- Closes the end of a gripper finger so that its guide balls cannot leave
- Datum: middle of the finger's underside at the end face; Y across, Z up
- Finger end: 17 wide, 5.8 high, M1.6 threads at Y ±5, Z 4
- Screws: 90° countersunk, heads 2.4 across and 0.5 high; nothing may stand out beyond the plate
- Rail passing through: 7 wide, top at Z 2.5, with a raceway groove in each side to Y ±2.84
- Balls: 1.6 mm, centres at Y ±3.65, Z 1.25; they only nudge the plate
- When closed, two finger ends stand 1.6 mm apart with a plate on each, and may overrun by 0.2 mm each
- Jaws cover the face at Z 5.8
- 20,000 a year, in clean, dry air

At 20,000 a year a flat part with two holes belongs in a press tool. It is blanked from 304 strip and countersunk.

The thickness is squeezed from two sides. The screw head needs 0.5 mm, and two plates share a 1.6 mm gap. At 0.6 mm the heads sit flush and 0.4 mm stays open between closed fingers, just enough for the overrun.

The cut-out clears the rail by 0.25 mm. On its own it would catch each ball only on the outer side, so a small tab on each side reaches into the rail's raceway, to 3.25 mm from the middle. The ball then meets the plate at its own centre, and the tab still clears the groove.

The plate is 16.6 mm wide and ends 0.2 mm below the jaw face, so it touches no jaw. The edges of the outline are rounded 0.15 mm.

CAD program (CadQuery, mm):

```python
"""Stopper plate. Lies flat; z = 0 bears on the finger.

x runs across the finger, y up it from the plate's foot, which lies 0.1 above the finger's underside.
Sizes named _Z or _TOP are heights above the gripper's base, 13.2 below that underside.
"""

import cadquery as cq

EDGE_BREAK = 0.15
FLOOR_Z = 11
RAIL_W = 7
RAIL_H = 4.7
RACE_Z = 14.45
PLATE_T, PLATE_W, PLATE_TOP, PLATE_CORNER_Z, PLATE_R = 0.6, 16.6, 18.8, 14.1, 0.4
PLATE_FOOT_W, PLATE_FOOT_Z, PLATE_GAP = 14, 13.3, 0.25
PLATE_TAB_Y, PLATE_TAB_R = 3.25, 0.3  # reaches into the rail's raceway
PLATE_SCREW_PITCH = 10
PLATE_SCREW_Z = 17.2
SCREW_HEAD_D = 2.4
SCREW_RIM = 0.1
SCREW_HOLE_D = 1.7
RAIL_TOP = FLOOR_Z + RAIL_H
PLATE_SINK_D = SCREW_HEAD_D + 2 * SCREW_RIM


def plate_corners():
    """The right half of a stopper plate as (across, height above the foot, corner radius), from the top round to the rail."""
    inner, tab = RAIL_W / 2 + PLATE_GAP, RAIL_W / 2 + PLATE_GAP - PLATE_TAB_Y
    corners = [(PLATE_W / 2, PLATE_TOP, PLATE_R), (PLATE_W / 2, PLATE_CORNER_Z, PLATE_R), (PLATE_FOOT_W / 2, PLATE_FOOT_Z, PLATE_R),
               (inner, PLATE_FOOT_Z, PLATE_TAB_R), (inner, RACE_Z - tab - PLATE_TAB_R / 2, PLATE_TAB_R),
               (PLATE_TAB_Y, RACE_Z - PLATE_TAB_R / 2, PLATE_TAB_R), (PLATE_TAB_Y, RACE_Z + PLATE_TAB_R / 2, PLATE_TAB_R),
               (inner, RACE_Z + tab + PLATE_TAB_R / 2, PLATE_TAB_R), (inner, RAIL_TOP + PLATE_GAP, PLATE_TAB_R)]
    return [(y, z - PLATE_FOOT_Z, r) for y, z, r in corners]


half = plate_corners()
corners = [(-x, y, r) for x, y, r in half] + half[::-1]
plate = cq.Workplane("XY").polyline([(x, y) for x, y, _ in corners]).close().extrude(PLATE_T)
for x, y, r in corners:
    plate = plate.edges("|Z").edges(cq.selectors.NearestToPointSelector((x, y, PLATE_T / 2))).fillet(r)
plate = plate.faces("|Z").edges().fillet(EDGE_BREAK)
plate = (
    plate.faces(">Z")
    .workplane(origin=(0, PLATE_SCREW_Z - PLATE_FOOT_Z, PLATE_T))
    .rarray(PLATE_SCREW_PITCH, 1, 2, 1)
    .cskHole(SCREW_HOLE_D, PLATE_SINK_D, 90)
)

result = plate
```
